- Closes the cable trough on a rescue robot's mast, and is the deck for everything on it.
- Datum: the trough's centre; x across the robot. The trough is 282 x 44 mm outside with 8 mm corners, and has M3 threads at x=±34, ±112, ±134, y=±18.
- Antenna sockets with M12 studs: x=±126, bases 30 mm across. Cable gland M12: x=−26.
- Switches: M3 at x=±82, y=±8; leads at x=±64.
- Network socket: M3 at (29,±9); lead at (29,0).
- Camera stalk: 2.9 mm tapping screws from below at (±7,−15) and (±7,14).
- Leads need 7 mm holes.
- A 50 g shock puts about 5 Nm on each antenna socket.
- Outdoors, in rain. 3 a year.

Every feature is a hole through a flat plate, so one laser-cut blank of 5052-H32 does the job. The alloy stands up to weather, and black anodising protects it further.

At 3 mm the plate takes an M3 countersink 1.7 mm deep and keeps metal under it. Flush heads leave the deck clear for the fittings. The outline follows the trough's 282 x 44 mm and 8 mm corners, so no edge stands out.

Four of the twelve lid screws surround each antenna socket, and pass its rocking moment straight into the trough's walls. The studs and the gland get 12.3 mm holes, leads 7 mm, and the small screws from below 3.4 mm. The countersinks are cut in a jig, and tumbling breaks the edges.

CAD program (build123d, mm):

```python
"""Mast lid."""

import math
from build123d import *

CLEARANCE = {3: 3.4, 4: 4.5, 5: 5.5, 6: 6.6}
SUNK_HEAD = 2.24  # ISO 10642, times the thread
BEAM_L = 282
BEAM_W = 44
LID_T = 3
LID_SCREWS = [(sx * x, sy * (BEAM_W / 2 - 4)) for x in (34, 112, 134) for sx in (-1, 1) for sy in (-1, 1)]
ANTENNA_X = 126
SOCKET_THREAD = 12
GUARD_X = 76
SWITCH_PITCH = 16
TETHER_X = 29
STALK_GLAND_X = -26
STALK_SCREWS = [(x, y) for x in (-7, 7) for y in (-15, 14)]


def polar(radius, degrees):
    return radius * math.cos(math.radians(degrees)), radius * math.sin(math.radians(degrees))


def bolt_circle(diameter, count, first=0, centre=(0, 0)):
    return [tuple(c + p for c, p in zip(centre, polar(diameter / 2, first + 360 * k / count))) for k in range(count)]


def on(z, points, up=True):
    """Places on the face at height z, which looks up or down."""
    return Locations(*[Location((x, y, z), (0 if up else 180, 0, 0)) for x, y in points])


def chamfered(profile):
    """A lathe profile (r, z) in which each corner with a third figure is chamfered by it."""
    points = []
    for k, (r, z, *size) in enumerate(profile):
        if not size:
            points.append((r, z))
            continue
        for other in (profile[k - 1], profile[(k + 1) % len(profile)]):
            share = size[0] / math.dist((r, z), other[:2])
            points.append((r + (other[0] - r) * share, z + (other[1] - z) * share))
    return points


def half_section(profile):
    return Face(Wire.make_polygon([(r, 0, z) for r, z in chamfered(profile)]))


def cut_round(profile):
    add(Solid.revolve(half_section(profile), 360, Axis.Z), mode=Mode.SUBTRACT)


def plain_hole(diameter, depth, edge=0):
    mouth = [(diameter / 2 + edge, 0), (diameter / 2, -edge)] if edge else [(diameter / 2, 0)]
    cut_round([(0, 0), *mouth, (diameter / 2, -depth), (0, -depth)])


def sunk_hole(thread, depth):
    plain_hole(CLEARANCE[thread], depth, (SUNK_HEAD * thread - CLEARANCE[thread]) / 2)


def raise_by(sketch, z, height, mode=Mode.ADD):
    extrude(Pos(0, 0, z) * sketch, amount=height, dir=(0, 0, 1), mode=mode)


def plate(length, width, radius, centre=(0, 0)):
    with BuildSketch() as sketch:
        with Locations(centre):
            RectangleRounded(length, width, radius)
    return sketch.sketch


def beam_outline():
    return plate(BEAM_L, BEAM_W, 8)


SWITCH_SCREWS = [(6, -SWITCH_PITCH / 2), (6, SWITCH_PITCH / 2)]
SWITCH_LEAD_X, LEAD_HOLE = -12, 7
TETHER_SCREWS = bolt_circle(18, 2, 90, (TETHER_X, 0))


def under_switches(points):
    return [(way * (GUARD_X + x), y) for way in (-1, 1) for x, y in points]


with BuildPart() as lid:
    raise_by(beam_outline(), 0, LID_T)
    with on(LID_T, LID_SCREWS):
        sunk_hole(3, LID_T)
    for points, diameter in ((bolt_circle(2 * ANTENNA_X, 2) + [(STALK_GLAND_X, 0)], SOCKET_THREAD + 0.3), (under_switches(SWITCH_SCREWS) + TETHER_SCREWS + STALK_SCREWS, CLEARANCE[3]),
                             (under_switches([(SWITCH_LEAD_X, 0)]) + [(TETHER_X, 0)], LEAD_HOLE)):
        with on(LID_T, points):
            plain_hole(diameter, LID_T)

result = lid.part
```
